Our robot's deck steps down towards the stern, and a cross wall has to close that step. Heights are above ground, x from the centreline.

Ahead, the deck's 4 mm steel skin butts against the wall: 460 wide, top at 487, outer corners of 9 mm radius. Behind, the lower skin tops out at 420, with a tunnel 112 wide rising to 487. The wall stands on a flange at 344, a ring that is open between x ±222, so only the outer 8 mm at each end bears.

An 88.9 mm water pipe runs through at x 0, height 400. It is welded and tested first, is held elsewhere, and the wall comes down over it. Antenna leads at x ±173 and a microphone lead at −100 pass at 372 to 380. Lead clips need M5 screws at (±176, 456).

A mast's bearing plate ends here, x −219 to −80, and presses with about 525 N. Outdoors, 60 a year.

The pipe is already in place, so the wall must be a saddle. Its opening is a 94.9 mm round at pipe height, carried straight down to the foot. That leaves 3 mm round the pipe, enough for a wall that need not hold it, and 40 mm of metal above. Even if the wall bridged the flange's mouth without help from the skins, the mast's 525 N would bend that strip to only about 20 MPa, and S235 yields at 235.

It is laser cut from 4 mm S235, like the skins it is welded to. The outline is 460 × 143 mm with 9 mm upper corners, so its edge lies flush with the deck.

Two windows, 120 × 44 mm, pass the leads. They span heights 358 to 402, below the lower skin, so they join two inside spaces and open nothing to the weather. About 32 mm of wall stands between each window and the pipe opening, and 30 mm outside it. The clip holes are tapped M5; 4 mm gives five threads. At 456 they lie 36 mm above the lower skin and go right through to the weather, where a dry thread would let water in. So both screws are fitted with their threads bedded in sealant, and a screw that is taken out goes back with fresh sealant.

CAD program (build123d, mm):

```python
"""Rear wall, drawn flat: X from the centreline, Y the height above ground, Z through the sheet toward the stern."""

from functools import cache
from math import sqrt
from build123d import *

SHEET = 4
BEND_R = 5
RIM_Z = 335
GASKET_T = 4
FLANGE_T = 5
DECK_X = 230
DECK_Z = 487
WALL_Z = RIM_Z + GASKET_T + FLANGE_T
WALL_SCREWS = [(-176, 456), (176, 456)]  # M5, open to the weather: the screws' threads are bedded in sealant
PIPE_D = 88.9
PIPE_Z = 400


def outline(*corners):
    """A closed polygon; a corner (x, y, r) is rounded."""
    with BuildSketch() as sketch:
        Polygon(*[c[:2] for c in corners], align=None)
        for x, y, radius in (c for c in corners if len(c) == 3):
            fillet(sketch.vertices().sort_by_distance((x, y, 0))[0], radius)
    return sketch.sketch


def mirrored(half):
    """A whole section from its left half."""
    return half + [(-x, *rest) for x, *rest in half[::-1]]


def shell_path(inset, shoulder=0, grow=0):
    """The deck's section, inset from its outer skin."""
    x, z, radius = inset - DECK_X, DECK_Z - inset, BEND_R + grow
    cut = shoulder - inset * (2 - sqrt(2))
    return mirrored([(x, WALL_Z), *([(x, z - cut, radius), (x + cut, z, radius)] if shoulder else [(x, z, radius)])])


def cross_wall(section, windows, pipe=0, screws=(), saddle=False):
    """A saddle is open below the pipe, and comes down over the finished waterway."""
    with BuildPart() as wall:
        with BuildSketch():
            add(outline(*section))
            for x, z, width, height in windows:
                with Locations((x, z)):
                    RectangleRounded(width, height, min(width, height) * 0.3, mode=Mode.SUBTRACT)
            if pipe:
                with Locations((0, PIPE_Z)):
                    Circle(pipe / 2, mode=Mode.SUBTRACT)
                    if saddle:
                        Rectangle(pipe, PIPE_Z, align=(Align.CENTER, Align.MAX), mode=Mode.SUBTRACT)
            if screws:
                with Locations(*screws):
                    Circle(5 / 2, mode=Mode.SUBTRACT)
        extrude(amount=SHEET)
    return wall.part


@cache
def make_rear_wall():
    return cross_wall(shell_path(0, grow=SHEET), [(s * 140, 380, 120, 44) for s in (-1, 1)], PIPE_D + 6, WALL_SCREWS, saddle=True)


result = make_rear_wall()
```
